A small steel carrier holds two rope sheaves above a jib's elbow, and this is the pivot on which it turns, 21 degrees each way. Heights run from the top of the upper of two lined bushes, 30 mm in bore and together 80 mm long, that sit in a fixed housing, whose rim rises to 5 mm round a 41 mm mouth: the carrier is a 15 mm plate with a 20 mm hole and its underside at 9 mm, the rope crosses at 72 mm, and a cable passes 17 mm below the lower bush. The rope pulls the carrier sideways at its own height with up to 3.8 kN, or 12 kN in a snag; the carrier must be fast on the pivot, which must not lift out. We build 150 jibs a year, with one of these in each.

Bending is worst where the pivot enters the upper bush: 12 kN × 72 mm = 860 N m, which on a 30 mm journal is about 330 MPa. S355 would have almost nothing in hand, so it is 42CrMo4.

A 40 mm collar, 9 mm high, rests on the upper bush and carries the plate. To keep the plate from tipping on it in a snag, the nut must press with 12 × 63 / 19.5 = 39 kN. An M16 thread tightened to 45 kN does that, with 340 MPa in its 13 mm relief. The 20 mm spigot centres the plate, and in a snag it takes what friction can't: 45 kN × 0.15 holds about 7 of the 12 kN, and the other 5 kN are little for a 20 mm section.

A circlip groove just below the bushes stops it from lifting, and the end reaches 6.3 mm below them, clear of the cable. Wrapped bushes may each be 0.25 mm over length, so a pair can measure 80.5 mm. A groove that began 0.2 mm below the nominal 80 mm would leave at most 80.3 mm between collar and circlip, and such a pair would keep the circlip out. It therefore begins 0.7 mm below, and leaves up to 80.8 mm. A slot in the top takes a screwdriver while the nut is run on.

It is turned from both ends: journal and groove first, then spigot and thread.

The part in build123d (millimetres):

```python
"""Carrier spindle. z = 0 is the underside of the collar, which rests on the upper bush; a circlip under the housing keeps it from lifting."""

from build123d import *

SLIDE_FIT = 0.04
ARM = 120
WHEEL_BEARING = (20, 47, 14)
AXLE_D = WHEEL_BEARING[0]
AXLE_THREAD = 25
OUTER_Z = 3038
OUTER_TOP = OUTER_Z + ARM / 2
FORK_T = 20
FORK_TOP = OUTER_TOP + FORK_T
PIN_TOP = FORK_TOP + 11
PINION_Z = PIN_TOP + 1
CARRIER_Z = PINION_Z
CARRIER_T = 15
CARRIER_BUSH, CARRIER_COLLAR = (30, 34, 40), 40  # ISO 3547 wrapped bushes: they come oversize, and their seat is H7
COLLAR_SEAT = FORK_TOP + 3
CIRCLIP = (28.6, 36, 1.5)
CARRIER_FLOOR = COLLAR_SEAT - 2 * CARRIER_BUSH[2]


def section(corners):
    """Half of a round piece, as (radius, z); a third number chamfers that corner, or rounds it if negative."""
    with BuildSketch(Plane.XZ) as sketch:
        with BuildLine():
            Polyline([c[:2] for c in corners], close=True)
        make_face()
        for r, z, size in (c for c in corners if len(c) > 2):
            corner = sketch.vertices().sort_by_distance((r, z, 0))[0]
            chamfer(corner, size) if size > 0 else fillet(corner, -size)
    return sketch.sketch


DOWN = (Align.CENTER, Align.CENTER, Align.MAX)
CIRCLIP_GROOVE = [CARRIER_FLOOR - COLLAR_SEAT - 0.7 - depth for depth in (CIRCLIP[2] + 0.1, 0)]  # the two bushes may be 0.5 over length together

journal, collar, spigot = (CARRIER_BUSH[0] - SLIDE_FIT) / 2, CARRIER_COLLAR / 2, (AXLE_D - SLIDE_FIT) / 2
(low, high), groove, seat = CIRCLIP_GROOVE, CIRCLIP[0] / 2, CARRIER_Z - COLLAR_SEAT
end, neck = low - 4, seat + CARRIER_T
with BuildPart() as p:
    revolve(section([(0, end), (journal, end, 1.5), (journal, low), (groove, low), (groove, high), (journal, high), (journal, 0), (collar, 0, 0.5), (collar, seat, 0.5), (spigot, seat),
                     (spigot, neck - 1.5, 0.5), (6.5, neck - 1.5), (6.5, neck + 2), (8, neck + 2), (8, neck + AXLE_THREAD, 1.5), (0, neck + AXLE_THREAD)]), Axis.Z)
    with Locations((0, 0, neck + AXLE_THREAD)):
        Box(AXLE_D, 3, 2, align=DOWN, mode=Mode.SUBTRACT)  # a screwdriver holds it while its nut is run on

result = p.part
```
